This rod carries the force of a 40 mm air piston to the two jaws of a gripper: 1,257 N pushing and 1,144 N pulling at 10 bar, over a 7.75 mm stroke. Take its piston end as datum. The first 7 mm sit in a 12 mm socket, sealed by an 11.5 x 1.5 O-ring in the socket's wall, and an M6 screw enters 11 mm to clamp the rod. A 10 mm thick wall with a 12 mm guide hole and a lip seal covers 8 to 18 mm with the rod forward, and 15.75 to 25.75 mm with it back. At 36.9 mm a hardened 6 mm cross pin, 17.8 mm long, must be held firmly. The jaws' forks take the pin on both sides, from 2.7 mm off the axis outwards, and reach 10 mm behind it. We need 400 a year, for oiled or dry air.

Dry or oiled air and a rubbing lip seal call for a smooth surface that does not rust, so the rod is 420 stainless, turned and polished to 11.94 mm. This track runs unbroken to 26.3 mm, so socket, seal and guide never meet a step. A 20° ramp at the piston end leads it through the seal and the O-ring.

Beyond the track, two milled flats leave a blade 5 mm thick, which fits between forks 5.4 mm apart. It begins 10.6 mm behind the cross pin and so clears their 10 mm reach.

The pin is pressed into a hole reamed to 5.98 mm. About 27 mm² of metal remains beside it, so the 1,144 N pull makes 42 MPa. The M6 thread is 13 mm deep for the screw's 11 mm.

The part in build123d (millimetres):

```python
"""Piston rod."""

import math
from collections import namedtuple
from build123d import *

Thread = namedtuple("Thread", "d pitch drill mouth")
M6 = Thread(6, 1, 5, 6.5)
DRILL_POINT = 118
EDGE = 0.3
SEAL_RAMP = 30  # default slope of a lead-in; this rod's has ROD_RAMP_ANGLE instead
ROD_D = 12
BLADE_T = 5
ROD_RUN_D = ROD_D - 0.06
ROD_RAMP, ROD_RAMP_ANGLE = 0.6, 20  # lead-in for the rod seal and the piston's O-ring
ROD_PIN_AT, ROD_NOSE, ROD_NOSE_CHAMFER = 36.9, 6.6, 1
ROD_L = ROD_PIN_AT + ROD_NOSE
BLADE_D, BLADE_L = 11.7, 17.2  # relieved below the seal track
ROD_TAPPED, ROD_DRILLED = 13, 16
DRIVE_PIN_D = 6
DRIVE_HOLE_D = DRIVE_PIN_D - 0.02  # press fit


def drill_tip(d):
    """Length of a twist drill's point."""
    return d / 2 / math.tan(math.radians(DRILL_POINT / 2))


def ramp(rise, angle=SEAL_RAMP):
    """Length of a seal's lead-in that rises so far."""
    return rise / math.tan(math.radians(angle))


def blind_thread(thread, tapped, drilled):
    """The room of a countersunk blind tapped hole, from z = 0 down."""
    major, core, mouth = thread.d / 2, thread.drill / 2, thread.mouth / 2
    with BuildPart() as hole:
        with BuildSketch(Plane.XZ):
            Polygon((0, 0), (0, -drilled - drill_tip(thread.drill)), (core, -drilled), (core, -tapped),
                    (major, -tapped), (major, major - mouth), (mouth, 0), align=None)
        revolve(axis=Axis.Z)
    return hole.part


r, nose, track = ROD_RUN_D / 2, BLADE_D / 2, ROD_L - BLADE_L
screw_hole = blind_thread(M6, ROD_TAPPED, ROD_DRILLED)
with BuildPart() as rod:
    # One plain track for the piston, the seal and the guide, then the nose
    with BuildSketch(Plane.XZ):
        Polygon((0, 0), (r - ROD_RAMP, 0), (r, ramp(ROD_RAMP, ROD_RAMP_ANGLE)), (r, track), (nose, track),
                (nose, ROD_L - ROD_NOSE_CHAMFER), (nose - ROD_NOSE_CHAMFER, ROD_L), (0, ROD_L), align=None)
    revolve(axis=Axis.Z)

    # Thread of the piston screw
    with Locations(Plane.YX):
        add(screw_hole, mode=Mode.SUBTRACT)

    # Two flats leave the blade between the jaws' forks
    with BuildSketch(Plane.XY.offset(ROD_L)):
        with GridLocations(0, BLADE_T + ROD_D, 1, 2):
            Rectangle(ROD_D, ROD_D)
    extrude(amount=-BLADE_L, mode=Mode.SUBTRACT)

    # Seat of the drive pin
    with Locations(*[Plane((0, side * BLADE_T / 2, ROD_PIN_AT), z_dir=(0, side, 0)) for side in (1, -1)]):
        CounterSinkHole(DRIVE_HOLE_D / 2, DRIVE_HOLE_D / 2 + EDGE, BLADE_T / 2, 90)

result = rod.part
```
